The router's vertical slide is built on this plate, 1,000 a year. From the middle of its lower edge (x, z), four guide blocks behind it, each 34 mm wide and 61.4 mm high, are centred at x ±47, z 62 and 125, with M4 threads on a 26 mm square; a lead nut behind takes M5 screws at ±10, 62. In front, an adjustable plate is held by M5 screws at ±55, z 9 and 33, and two M6 cap heads, 10 mm wide, stand out of its back at ±24, 24.5, and shift when it is adjusted. The top edge must meet a stop at x ±22, z 156, and a switch senses it up to x 56; the cutter, 74 mm below the lower edge, pushes with up to 188 N front to back.

All neighbours lie flat against one face or the other, so this is a plain 6 mm S235 plate, laser cut, with its holes then drilled and tapped. At 188 N on the cutter, the lower pair of blocks takes 188 x 199 / 63, about 594 N, spread over eight M4 screws.

The blocks set the width: they reach to x ±64, and the plate is 130 mm wide. It is 156 mm high, so its top edge lies just above the blocks and serves as both stop and switch target. Below the blocks, 31 mm of free plate is left for the adjustable plate's lower screws.

The blocks and the nut have threads of their own, so their 18 holes are clearance holes, screwed from the front. The adjustable plate gets M5 threads here, with 1.2 diameters of hold. Two 13 mm holes let the M6 heads sink in, with 1.5 mm all round for the adjustment.

CAD program (FreeCAD, mm):

```python
"""Slide plate. Origin: the middle of its lower edge, on the back face; y runs up, as z does in the brief, and z toward the front."""

import FreeCAD as App
import Part
from FreeCAD import Vector

CLEAR = {3: 3.4, 4: 4.5, 5: 5.5, 6: 6.6}  # clearance holes, ISO 273
PLATE = 6
GUIDE_X = 47
BLOCK_P = 26
BLOCK_ZS = (292, 355)
BLOCK_HOLES = [(u * BLOCK_P / 2, v * BLOCK_P / 2) for u in (-1, 1) for v in (-1, 1)]
SLIDE_W, SLIDE_Z, SLIDE_TOP = 130, 230, 386
SLIDE_SCREWS = [(s * GUIDE_X + u, z + v) for s in (-1, 1) for z in BLOCK_ZS for u, v in BLOCK_HOLES]
NUT_Z = 292
NUT_PITCH = 20
TRAM_X = 55
TRAM_ZS = (239, 263)
CLAMP_Z = 233
CLAMP_H = 43
CLAMP_SCREW_X = 24
CLAMP_HEAD_HOLE = 13
SIDES = (-1, 1)


def from_foot(foot, holes):
    return {d: [(x, z - foot) for x, z in points] for d, points in holes.items()}


SLIDE_HOLES = from_foot(SLIDE_Z, {
    5: [(s * TRAM_X, z) for s in SIDES for z in TRAM_ZS],
    CLEAR[4]: SLIDE_SCREWS,
    CLEAR[5]: [(s * NUT_PITCH / 2, NUT_Z) for s in SIDES]})
CLAMP_SCREWS = [(s * CLAMP_SCREW_X, CLAMP_Z + CLAMP_H / 2) for s in SIDES]
wide = SLIDE_W
high = SLIDE_TOP - SLIDE_Z
holes = SLIDE_HOLES | from_foot(SLIDE_Z, {CLAMP_HEAD_HOLE: CLAMP_SCREWS})

plate = Part.makeBox(wide, high, PLATE, Vector(-wide / 2, 0, 0))
plate = plate.makeFillet(3, [e for e in plate.Edges if e.BoundBox.ZLength > PLATE / 2])
plate = plate.cut([Part.makeCylinder(d / 2, PLATE + 2, Vector(x, y, -1))
                   for d, points in holes.items() for x, y in points])

result = plate
Part.show(result)
```
